This piece joins a welded boom to the slide that lifts it.

- Datum: centre of the joint; heights are up from it.
- Boom: a box of 10 mm plate, 600 mm wide outside, from -350 to +305 mm, welded square to one face.
- Slide: twelve M16 threads, at 326 mm left and right, in six rows 150 mm apart about the datum. A moulded resin layer evens out the joint.
- Other screw heads on the slide begin 357 mm to each side. The slide's top edge is at +435 mm.
- Load: 18 kN m tipping the boom's tip down, and 9 kN of weight.
- The boom is bolted on from the front, with a key on the screw heads.
- Weight counts, because the lift carries it. 20 a year.

The tipping moment pulls hardest on the top screws. Taken about the plate's lower edge, 18 kN m gives about 5 kN in each, which is little for M16. Stiffness and a flat joint matter more, so I use 25 mm S355 plate, the boom's own steel.

At 700 mm wide, the plate stays 7 mm clear of the neighbouring screw heads. At 810 mm high, it runs 30 mm past the outer screw rows. The screws stand 26 mm outside the boom's walls: a 24 mm head leaves 14 mm for the weld.

Inside the box the plate does little, so a window of 400 x 450 mm with 60 mm corners takes out about 35 kg. Holes of 17.5 mm let the boom be lined up before the screws are tightened. The weld's distortion is left to the resin layer.

CAD program (CadQuery, mm):

```python
"""Boom flange, drawn where it stands on the robot: z is up, and the joint's centre lies at x = 0, z = 3895.
The boom's side of the plate is at y = -615, and the slide's side at y = -590."""

import cadquery as cq


def grid(us, vs):
    return [(u, v) for v in vs for u in us]


def row(count, pitch, centre=0):
    return [centre + (k - (count - 1) / 2) * pitch for k in range(count)]


CLEAR = {3: 3.4, 4: 4.5, 5: 5.5, 6: 6.6, 8: 9, 10: 11, 12: 13.5, 16: 17.5}
SKIM = 2.5  # the seats on the slide are milled this deep
RESIN = 2.5
GUIDE_H = 70
COLUMN_FACE = -480
LIFT_SEAT = COLUMN_FACE - RESIN
SLIDE_T = 40
SLIDE_BACK = LIFT_SEAT - GUIDE_H + SKIM
SLIDE_FACE = SLIDE_BACK - SLIDE_T
SLIDE_SEAT = SLIDE_FACE + SKIM
BOOM_FLANGE_W, BOOM_FLANGE_T, BOOM_FLANGE_Z = 700, 25, (3490, 4300)
BOOM_ROOT = SLIDE_SEAT - RESIN - BOOM_FLANGE_T
BOOM_SCREWS = grid((-326, 326), row(6, 150, sum(BOOM_FLANGE_Z) / 2))


def oblong(u0, u1, v0, v1, radius):
    """A plate with rounded corners, from the boom's side to the slide's side."""
    return (
        cq.Workplane("XZ", origin=(0, BOOM_ROOT, 0))
        .moveTo((u0 + u1) / 2, (v0 + v1) / 2)
        .rect(u1 - u0, v1 - v0)
        .extrude(-BOOM_FLANGE_T)
        .edges("|Y")
        .fillet(radius)
    )


plate = oblong(-BOOM_FLANGE_W / 2, BOOM_FLANGE_W / 2, *BOOM_FLANGE_Z, 10)
window = oblong(-200, 200, 3650, 4100, 60)
screws = (
    cq.Workplane("XZ", origin=(0, BOOM_ROOT, 0))
    .pushPoints(BOOM_SCREWS)
    .circle(CLEAR[16] / 2)
    .extrude(-BOOM_FLANGE_T)
)

result = plate.cut(window).cut(screws)
```
